- The bent middle of a toy missile. It joins nose and tail, and hangs the missile on its pivot.
- Datum: the pivot's axis. The pivot is a pin end of 4.92 mm with sprung pads, made for a 4.9 mm hole. It has lips at its tip and may have a 5.9 mm collar standing 0.7 mm into the part. Layers there are at 8.0 mm pitch.
- Nose section: direction 0 degrees, its end face 12.0 mm from the pivot. It has a cross peg 7.0 mm long, about 4.8 mm over the ribs.
- Tail section: direction 157.5 degrees, its end face 12.0 mm from the pivot. It is 8.0 mm long, with a cross hole 4.76 mm across right through.
- Neither may turn on its joint.
- Load: the pivot resists with 6 N mm when a finger tilts the missile.
- Two per robot, 60,000 a year.

The neighbours decide the two ends. The nose brings a peg, so it gets a sleeve with a cross hole, ending 12.0 mm from the pivot. The tail brings a hole, so it gets a shank with a cross stub that stands 7.2 mm out of it, nearly the tail's full length. One end as a stub also means that the mould needs a slide on one side only.

Between them is the hub, 7.8 mm thick to fit its layer. It has a 4.9 mm hole and counterbores of 6.2 by 0.8 mm, for the pin's collar on one side and its lips on the other.

Sleeve and shank are 7.2 mm round. A solid shank of that size would sink as it cools, so a 6.0 by 2.6 mm window goes through it. The 6 N mm load is negligible for ABS.

Both arms lie in one plane. The mould parts there, halfway through the pivot hole, and the slide cores the sleeve.

CAD program (CadQuery, mm):

```python
"""Angle connector. A pin hole along Z between a sleeve with a cross hole and, 157.5 degrees from it, a shank."""

import math
import cadquery as cq

U = 8.0  # pitch of studs and holes
PLAY = 0.2  # every piece is this much under its grid size
GRIP = 0.02
DRAFT = 0.6
BEAM_W, BEAM_T = 7.4, U - PLAY
HOLE_D, SEAT_D, SEAT = 4.9, 6.2, 0.8  # pin hole and its counterbore
LAND = BEAM_T / 2 - SEAT  # from a hole's middle to its counterbore
STRAIGHT = 2.8  # so far each way from its middle a hole grips, and has no draft
AXLE_D, AXLE_RIB = 4.78, 1.8
CROSS_D = AXLE_D - GRIP
LEAD = 0.4  # lead-in chamfers
ELBOW = 22.5


def cross(plane, across=CROSS_D, rib=AXLE_RIB - GRIP):
    """The section of a cross hole or, with other sizes, of a cross axle, drawn on a workplane."""
    r, h = across / 2, rib / 2
    tip = math.sqrt(r**2 - h**2)
    return (
        plane.moveTo(tip, -h)
        .threePointArc((r, 0), (tip, h))
        .lineTo(h, h)
        .lineTo(h, tip)
        .threePointArc((0, r), (-h, tip))
        .lineTo(-h, h)
        .lineTo(-tip, h)
        .threePointArc((-r, 0), (-tip, -h))
        .lineTo(-h, -h)
        .lineTo(-h, -tip)
        .threePointArc((0, -r), (h, -tip))
        .lineTo(h, -h)
        .close()
    )


def turned(points):
    """A solid of revolution about Z through (radius, z) points."""
    return cq.Workplane("XZ").polyline(points).close().revolve(360, (0, 0, 0), (0, 1, 0))


def hole_wall(half):
    """(radius, z) of a pin hole that is cored from both ends: a straight land, eased toward -half and half."""
    return [(HOLE_D / 2 + 0.02, -half), (HOLE_D / 2, -STRAIGHT), (HOLE_D / 2, STRAIGHT), (HOLE_D / 2 + 0.02, half)]


def pin_hole():
    """What a pin hole along Z takes away, with a counterbore at both ends."""
    seat, end = SEAT_D / 2, U / 2
    return turned([(0, -end), (seat + 0.03, -end), (seat, -LAND), *hole_wall(LAND), (seat, LAND), (seat + 0.03, end), (0, end)])


def cross_hole(middle):
    """What a cross hole along X takes away, centred on x = middle: a land that grips, and a lead-in at +X only."""
    low = cross(cq.Workplane("YZ").workplane(offset=middle - U / 2))
    grip = cross(low.workplane(offset=U / 2 + STRAIGHT))
    mouth = cross(grip.workplane(offset=U / 2 - STRAIGHT), CROSS_D + 0.1, AXLE_RIB + 0.1)
    return mouth.loft(ruled=True)


def cross_stub(length):
    """A length of cross axle from z = 0, with a lead-in at its tip."""
    tip = turned([(0, 0), (U / 2, 0), (U / 2, length - LEAD - (U - AXLE_D) / 2), (AXLE_D / 2 - LEAD, length), (0, length)])
    return cross(cq.Workplane("XY"), AXLE_D, AXLE_RIB).extrude(length).intersect(tip)


SLEEVE = 1.5 * U  # from an angle connector's hub to its ends
SHANK = cq.Plane(
    origin=(0, 0, 0),
    xDir=(0, 0, 1),
    normal=(-math.cos(math.radians(ELBOW)), math.sin(math.radians(ELBOW)), 0),
)

r = BEAM_W / 2 - 0.1
hub = cq.Workplane("XY").circle(BEAM_W / 2 + 0.3).extrude(BEAM_T / 2, taper=DRAFT).mirror("XY", union=True)
sleeve = cq.Workplane("YZ").circle(r).extrude(SLEEVE)
shank = turned([(0, 0), (r, 0), (r, SLEEVE - 0.3), (1.0, SLEEVE - 0.2), (0, SLEEVE - 0.2)])
slot = (
    cq.Workplane(cq.Plane(origin=SHANK.zDir * 7.4, xDir=SHANK.zDir, normal=(0, 0, 1)))
    .slot2D(6.0, 2.6)
    .extrude(U / 2, taper=-DRAFT)
    .mirror("XY", union=True)
)
stub = cross_stub(U).translate((0, 0, SLEEVE - 1))

result = (
    hub.union(sleeve)
    .union(cq.Workplane(obj=shank.val().moved(cq.Location(SHANK))))
    .cut(slot)
    .union(cq.Workplane(obj=stub.val().moved(cq.Location(SHANK))))
    .cut(cross_hole(U + 0.1))
    .cut(pin_hole())
)
```
